A lifting platform under a tilting patient table has two side tubes, 1,257 mm long, with outer faces 548 mm and inner faces 488 mm apart. This part ties them together and closes the platform from above.

Distances run from the foot end and the midline. The 40 mm thick tilt actuator crosses the part's plane on the midline, its axis between 205 and 345 mm. Cables come up within 50 mm of the midline, about 40 mm in when the table is level and past the foot end when it stands. Gas springs and their brackets cross between 190 and 410 mm, in bands 40 mm wide centred 222 mm out. The level table rests two rubber feet at 865 mm, 110 mm out, over a 40 mm cross tube, with 1.3 kN on each. Its lowest beam stops 29 mm above the side tubes, and that gap must stay over 25 mm for fingers. Two tubes, 220 mm long, are welded across the midline under this part at 745 and 960 mm, and an electrics box hangs from them: about 19 kg with the tubes. Hands reach both faces. Yearly number: 120.

The finger gap sets the thickness: 29 less 25 leaves 4 mm at most. I use 3 mm S235 sheet, which keeps 26 mm free. The sheet need not carry the rubber feet by itself, since they land over a cross tube. It does carry the electrics box, across the 134 mm from the ends of the box's tubes to the side tubes. Even with all 190 N on one tube and only 100 mm of the sheet's length at work, that is 95 N × 134 mm / 150 mm³ = 85 MPa, against a yield of 235 MPa.

It is one flat laser-cut blank, 1,257 × 548 mm, welded along the side tubes so that it braces the platform against racking. A notch 400 mm long and 180 mm wide, open at the foot end, passes both the actuator and the cables. Its inner corners have 20 mm radii.

Each gas spring gets a slot 280 × 46 mm from 145 to 425 mm. The slot runs along the side tube's inner face and leaves 2 to 4 mm beside the spring. The sheet is too large to tumble, so the edges of the outline and the slots get a 0.3 mm chamfer on both faces before coating.

The part in build123d (millimetres):

```python
"""Platform top."""

from build123d import *

BREAK, OPENING = 0.3, 300  # chamfer on sheets too large for the tumbler: on the outline, and on openings that are so far round
RAIL = (30, 80, 3)
PLATFORM_L = 1257
PLATFORM_W = 548
TOP_T = 3
PLATFORM_IN = PLATFORM_W / 2 - RAIL[0]
TILT_WAY = (400, 90)  # opening in the top for the tilt actuator: length, half width
GAS_SLOT = (280, 46)
SIDES = (-1, 1)  # near, far
UP = (0, 0, 1)
DOWN = (0, 0, -1)


def outline(corners, plane=Plane.XY):
    """A sketch through corners (u, v), or (u, v, radius) where one is rounded."""
    with BuildSketch(plane) as sketch:
        Polygon(*[c[:2] for c in corners], align=None)
        for c in corners:
            if len(c) > 2 and c[2]:
                fillet(sketch.vertices().sort_by_distance((c[0], c[1], 0))[0], c[2])
    return sketch.sketch


def oblong(w, h, r, plane=Plane.XY, at=(0, 0)):
    with BuildSketch(plane) as sketch:
        with Locations(at):
            SlotOverall(w, h) if 2 * r == h else RectangleRounded(w, h, r)
    return sketch.sketch


def cut_edges(sheet, way):
    """The side of a sheet that looks this way, followed round its bends: each face, with the edges of its outline and its large openings."""
    meeting = {}
    for face in sheet.faces():
        for edge in face.edges():
            meeting.setdefault(edge, []).append(face)
    skin = [max((face for face in sheet.faces() if face.normal_at().dot(Vector(way)) > 0.999), key=lambda face: face.area)]
    for face in skin:
        cut = []
        for edge in [edge for wire in [face.outer_wire(), *(w for w in face.inner_wires() if w.length > OPENING)] for edge in wire.edges()]:
            other = next(f for f in meeting[edge] if f != face)
            if face.normal_at(edge @ 0.5).dot(other.normal_at(edge @ 0.5)) < 0.999:
                cut.append(edge)
            elif other not in skin:
                skin.append(other)
        yield face, cut


def deburred(blank, *ways):
    """The blank with its cut edges broken on the sides that a hand meets."""
    with BuildPart() as sheet:
        add(blank)
        chamfer([edge for way in ways for _, edges in cut_edges(sheet.part, way) for edge in edges], BREAK)
    return sheet.part


def platform_top_blank():
    half, (x, y) = PLATFORM_W / 2, TILT_WAY
    with BuildPart() as top:
        extrude(outline([(0, -half, 3), (PLATFORM_L, -half, 3), (PLATFORM_L, half, 3), (0, half, 3), (0, y, 5), (x, y, 20), (x, -y, 20), (0, -y, 5)]), TOP_T)
        for s in SIDES:
            extrude(oblong(*GAS_SLOT, 10, at=(285, s * (PLATFORM_IN - GAS_SLOT[1] / 2))), TOP_T, mode=Mode.SUBTRACT)  # gas spring slots
    return top.part


result = deburred(platform_top_blank(), UP, DOWN)
```
